- Supports part of a gear rack on the top beam of a router's wall. 540 a year; nine in line carry one rack.
- Datum: the rack's pitch line, with distances measured back from the pinion, and the beam's top face.
- The rack is 24 x 24 mm. Its roots lie 2.5 behind the pitch line and its back 22 behind. Its underside must lie 19 above the beam.
- 27 M6 screws hold the rack, 125 apart and 12 behind the pitch line.
- The pinion's tips reach 2 behind the pitch line, down to the rack's underside.
- Switch flags stand on the beam from 30 behind the pitch line.
- Peak tooth load: 6.65 kN along the rack, 2.6 kN pushing it back and, as the teeth are helical, 2.4 kN lifting it or pressing it down.
- The beam may be slightly bowed, yet the rack must lie straight.

A single long bar would have to be forced to the beam's bow, so each seat takes only three screws. It is 335 mm long, with 40 mm to the next.

It is S235 flat bar, welded on with stock to spare. After stress relief all nine are milled in one line, which takes out the bow, and then drilled and tapped M6.

The seat is 25 mm wide and starts 3.5 mm behind the pitch line. That is 1 mm behind the tooth roots and 1.5 mm clear of the pinion. It ends at 28.5, short of the flags.

A shoulder 3 mm high backs the rack, so it is pushed home rather than aligned by eye. The 2.6 kN comes from one pinion and spreads over some 50 mm of the shoulder: on 3 x 50 mm it is about 17 MPa. Where the pinion passes the 40 mm between two seats, only some 10 mm of those 50 bear: 87 MPa, still well below the 235 MPa at which the steel yields.

The screws hold the rack down. Lift and push together tip it about its lower back edge, 10 mm behind the screws, with 2.4 kN x 22 mm + 2.6 kN x 10.5 mm = 80 N m. That is 8 kN if one screw took it all; an M6 of class 8.8, tightened to 10 N m, clamps with some 9 kN.

CAD program (CadQuery, mm):

```python
"""Y rack seat. Its origin is the middle of its underside: on the beam's top face, 16 behind the pitch line, with +y toward the pinion."""

import cadquery as cq

SEAT_GAP = 40  # long seats are welded on in short lengths, which follow the tube's bow and lie within the mill's travel
SHOULDER = 3
MODULE = 2
RACK = 24
RACK_SCREW_PITCH = 125
RACK_SCREW_Y = -12  # from the pitch line
RACK_SEAT_Y = -16  # from the pitch line: the seat ends behind the roots, clear of the pinion
RACK_SHOULDER_Y = MODULE - RACK - RACK_SEAT_Y
RACK_SEAT_HOLES = 3
Y_RACK_SEAT = (RACK_SEAT_HOLES * RACK_SCREW_PITCH - SEAT_GAP, 25, 19)


def shouldered_seat(size, shoulder_y, screw_y, thread):
    """A bar for a rail or rack, which lies against the shoulder on its -y side."""
    length, width, height = size
    shoulder = cq.Workplane("XY", origin=(0, -width / 2, height)).box(
        length, shoulder_y + width / 2, SHOULDER, centered=(True, False, False)
    )
    return (
        cq.Workplane("XY")
        .box(length, width, height, centered=(True, True, False))
        .faces(">Z")
        .workplane(origin=(0, screw_y, height))
        .rarray(RACK_SCREW_PITCH, 1, RACK_SEAT_HOLES, 1)
        .hole(thread)
        .union(shoulder)
    )


result = shouldered_seat(Y_RACK_SEAT, RACK_SHOULDER_Y, RACK_SCREW_Y - RACK_SEAT_Y, 6)
```
